Three gas valves and a filling coupling on a breaker have to share one passage that leads on to a pressure monitor. The block sits on an upright steel face 60 mm wide with two M8 threads 200 mm apart, 18 mm from its left edge as you face it; measured up from the lower one, the coupling stands at 31 mm and the valves at 76, 121 and 166 mm, all pointing away from the face on a line 20 mm to the right of the threads, and the monitor's pipe leaves upward on that line. All five have G1/4 threads sealed by flat washers of 20.6 mm diameter. It holds dry air at 0.9 MPa outdoors without leaking, and 300 are needed a year.

Five joints on one solid block leave fewer places to leak than a row of tees. I saw it from 40 x 50 mm free-cutting brass bar, 230 mm long: brass resists weather, and cuts clean threads and smooth seats for the washers.

An 8 mm gallery runs down from the top for 189 mm and stops 4 mm past the lowest port's axis, so the foot needs no plug. That is 24 diameters deep, hence gun-drilling. The four side ports go 20 mm in and meet it on its axis; the top port opens straight into it.

Two 9 mm holes pass through the 40 mm thickness for the screws. They stand 20 mm from the gallery, which leaves 11.5 mm of brass between them, and 8.9 mm beside the wider top port.

The model, in build123d:

```python
"""Manifold. Drawn from the block's foot, in line with the gallery: the lower screw is 14 mm up, and the steel face lies at x = 20.
GALLERY_Y and the heights from 1600 up are places on the breaker."""

from build123d import *

X = Vector(1, 0, 0)
Z = Vector(0, 0, 1)
STANDING = (Align.CENTER, Align.CENTER, Align.MIN)
CLEARANCE = {4: 4.5, 5: 5.5, 6: 6.6, 8: 9, 10: 11, 12: 13.5, 16: 18, 20: 22}
G_QUARTER = 13.2
MANIFOLD, MANIFOLD_Z0, GALLERY_Y, GALLERY_D = (40, 50, 230), 1600, -1118, 8
MANIFOLD_SCREWS = [(-1098, 1614), (-1098, 1814)]
VALVE_Z = (1780, 1735, 1690)
FILL_Z = 1645


def boss(diameter, places, way, length, mode=Mode.ADD):
    with Locations(*[Plane(place, z_dir=way).location for place in places]):
        Cylinder(diameter / 2, length, align=STANDING, mode=mode)


def drill(diameter, places, way, depth):
    boss(diameter, places, way, depth, Mode.SUBTRACT)


def block(xs, ys, zs, mode=Mode.ADD):
    with Locations(tuple(sum(span) / 2 for span in (xs, ys, zs))):
        Box(*[abs(span[1] - span[0]) for span in (xs, ys, zs)], mode=mode)


def about(size, middle=0):
    return middle - size / 2, middle + size / 2


width, depth, height = MANIFOLD
with BuildPart() as manifold:
    block(about(width), (-17, depth - 17), (0, height))
    drill(GALLERY_D, [(0, 0, height)], -Z, MANIFOLD_Z0 + height - FILL_Z + GALLERY_D / 2)
    drill(G_QUARTER, [(0, 0, height)], -Z, 15)
    drill(G_QUARTER, [(-width / 2, 0, z - MANIFOLD_Z0) for z in (*VALVE_Z, FILL_Z)], X, width / 2)
    drill(CLEARANCE[8], [(-width / 2, y - GALLERY_Y, z - MANIFOLD_Z0) for y, z in MANIFOLD_SCREWS], X, width)

result = manifold.part
```
